- Closes the round service opening in the roof of a robot arm's turning shoulder. The screws of the main gearbox and the cables lie below it.
- Datum: the opening's centre, on the roof's surface.
- The opening is 98 mm across. Round it are four M4 threads on a 116 circle, at 45° to the forward direction.
- The roof is flat up to 52 forward of the centre, then rounds off downward.
- The upper arm sweeps over the roof; stay within 10 mm of height, screw heads included.
- Keeps cardboard dust and fingers out, and carries no load.
- 60 a year, opened by technicians on site.

With no load to carry, a flat disc of 1.52 mm 5052 is enough, laser cut, tumbled and painted. With M4 button heads it stands 3.7 mm high, well under the sweeping arm.

At 132 across it laps the opening by 17 mm and leaves nearly 6 mm of metal outside each screw hole. The holes are 4.5, on the roof's 116 circle.

At the front the roof is flat for only 3 mm beyond the opening, so the lid seats on that narrow land and overhangs the rounded edge. It has no gasket. It keeps out fingers and most dust, but it isn't a seal.

The part in CadQuery (millimetres):

```python
"""Swing lid."""

import cadquery as cq

LID_R = 66
LID_T = 1.52
CLEARANCE = {3: 3.4, 4: 4.5, 5: 5.5, 6: 6.6, 8: 9, 10: 11, 12: 14}

lid = (
    cq.Workplane("XY")
    .circle(LID_R)
    .extrude(LID_T)
    .faces(">Z")
    .workplane()
    .polarArray(LID_R - 8, 45, 360, 4)
    .hole(CLEARANCE[4])
)

result = lid
```
